The operator of a benchtop soldering robot works from a row of switches at the front of its base. This part carries them and hides their wiring.

Datum: middle of the base's front end; x to the right, y forward, z up from its underside.

- The base is 510 mm wide and 100 high. Plates 1.5 mm thick, cut to this part's outline, close both ends flush with the base.
- A plate fills y = 0 to 12, z = 10 to 96. Its windows for wires and switch bodies are x −81 to 142, z 42 to 82, and x 180 to 220, z 34 to 83.
- Five M16 buttons at x = −65, −23, 19, 61 and 126, 26 mm deep; one M22 stop button at x = 200, 38 mm deep.
- Readable from above, standing or seated.
- A palm strikes the stop with 100 N.
- Nothing beyond y = 65.
- 300 a year.

The switches need a face that can be seen from above and struck by a palm, so I slope it at 45°. The switch bodies then point back and down into the plate's windows. The same outline runs the full width, so it is extruded in 6063, sawn to 507 mm to leave room for the end plates, and anodised.

Walls are 3 mm, which the switch nuts clamp directly. The slope is 48 mm long between its corners. Taking a strip 60 mm wide across the stop's 22.5 mm hole, 100 N gives 100 × 48 / 4 = 1,200 N mm on 37.5 × 3² / 6 = 56 mm³, or 21 MPa.

The section is open at the back, so it slips over the plate with 1 mm above and below, and the switches are wired before it goes on. Four corners are thickened to take M3 threads in each end, for the end plates. Below the slope the front steps back by 12 mm.

The holes are 0.5 mm over the thread size and drilled in a jig.

The part in CadQuery (millimetres):

```python
"""Front panel. Here y runs to the rear, and the base's front end is at y = -260; x and z are as in the brief."""

import cadquery as cq


def row(pitch, count, middle=0):
    return [middle + pitch * (k - (count - 1) / 2) for k in range(count)]


PITCH = {3: 0.5}
BASE_W = 510
BASE_H = 100
BASE_FRONT = -260
CAP_T = 1.5
PANEL_HALF = BASE_W / 2 - CAP_T
# Corners are (y, z) or (y, z, radius)
PANEL_OUTLINE = [(BASE_FRONT, BASE_H), (-278, BASE_H, 1), (-312, 66, 1), (-312, 36, 1), (-300, 36, 1), (-300, 6, 1), (BASE_FRONT, 6)]
PANEL_PORTS = [(-277.5, 94.5), (-307.5, 64), (-307.5, 40.5), (-295.5, 10.5)]
SLOPE_Y, SLOPE_Z = -295, 83
BUTTON_XS, BUTTON_D, STOP_X, STOP_D = (*row(42, 4, -2), 126), 16, 200, 22


def tapped_hole(size, depth):
    """A blind tapped hole in the +x end, drilled two pitches deeper than its thread."""
    d = round(size - PITCH[size] + 0.01, 1)
    bottom = PANEL_HALF - depth - 2 * PITCH[size]
    return (
        cq.Workplane("XY")
        .polyline([
            (PANEL_HALF, 0),
            (PANEL_HALF, size / 2),
            (PANEL_HALF - depth, size / 2),
            (PANEL_HALF - depth, d / 2),
            (bottom, d / 2),
            (bottom - 0.3 * d, 0),
        ])
        .close()
        .revolve(360, (0, 0), (1, 0))
    )


inside = [(BASE_FRONT, 9), (-292, 9), (-292, 14, 1), (-297, 14), (-297, 39, 2), (-304, 39), (-304, 44, 1), (-309, 44), (-309, 60.5), (-304, 60.5, 1),
          (-304, 69.75), (-282.75, 91), (-274, 91, 1), (-274, 97), (BASE_FRONT, 97)]
section = PANEL_OUTLINE + inside

part = cq.Workplane("YZ").polyline([c[:2] for c in section]).close().extrude(PANEL_HALF, both=True)
for radius in (1, 2):
    corners = [c[:2] for c in section if c[2:] == (radius,)]
    part = (
        part.edges("|X")
        .filter(lambda e: (round(e.Center().y, 3), round(e.Center().z, 3)) in corners)
        .fillet(radius)
    )

# Button and stop holes, square to the slope
slope = cq.Plane(origin=(0, SLOPE_Y, SLOPE_Z), xDir=(1, 0, 0), normal=(0, -1, 1))
part = part.cut(cq.Workplane(slope).pushPoints([(x, 0) for x in BUTTON_XS]).circle((BUTTON_D + 0.5) / 2).extrude(-4))
part = part.cut(cq.Workplane(slope).center(STOP_X, 0).circle((STOP_D + 0.5) / 2).extrude(-4))

# Tapped holes in both ends
for y, z in PANEL_PORTS:
    port = tapped_hole(3, 8).translate((0, y, z))
    part = part.cut(port).cut(port.mirror("YZ"))

result = part
```
